Nine M12 screws clamp a robot's aluminium turret to its base reducer. Their heads would sink into the casting; something must spread their load.

- The screws stand on a 130 mm circle, evenly spaced, and each pulls 40 kN. Their heads are 18 mm across.
- The casting under them yields at about 180 MPa and has 13.5 mm clearance holes.
- The seat is a flat recess 158 mm in diameter.
- A cable tube's flange, 88 mm across, occupies the centre.
- The screws are 40 mm long and pass 18 mm of casting. At least 18 mm must remain for the reducer's threads.
- It is fitted from above, down a deep opening, where loose small parts are easily dropped.

Alone, a head presses on a ring from 13.5 to 18 mm: 111 mm², or 360 MPa, twice what the casting stands. Steel 3 mm thick spreads the force to about 24 mm in diameter. That is 309 mm² and 129 MPa.

The screws allow 40 − 18 − 18 = 4 mm of thickness, so 3.04 mm sheet fits and leaves 19 mm of thread.

One ring replaces nine washers, so nothing small can drop into the turret. It is 156 mm outside, for 1 mm of play in the recess, and 104 inside, well clear of the tube's flange. This width contains the full 24 mm spread round every screw.

The heads press the ring itself with the same 360 MPa. S235 yields at 235 MPa in plain tension, but under a screw head the metal around holds it in, and handbooks allow it about 490 MPa there. So S235 is enough. The ring is laser cut with its nine 13.5 mm holes, then zinc plated.

The part in CadQuery (millimetres):

```python
"""Washer ring."""

import cadquery as cq

CLEARANCE = {3: 3.4, 4: 4.5, 5: 5.5, 6: 6.6, 8: 9, 10: 11, 12: 13.5, 16: 18}
OUTPUT_PCD, OUTPUT_SCREWS, OUTPUT_SCREW = 130, 9, 12
WASHER_RING = (156, 104, 3.04)

outside, inside, thick = WASHER_RING

result = (
    cq.Workplane("XY")
    .circle(outside / 2)
    .circle(inside / 2)
    .extrude(thick)
    .cut(
        cq.Workplane("XY")
        .polarArray(OUTPUT_PCD / 2, 0, 360, OUTPUT_SCREWS)
        .circle(CLEARANCE[OUTPUT_SCREW] / 2)
        .extrude(thick)
    )
)
```
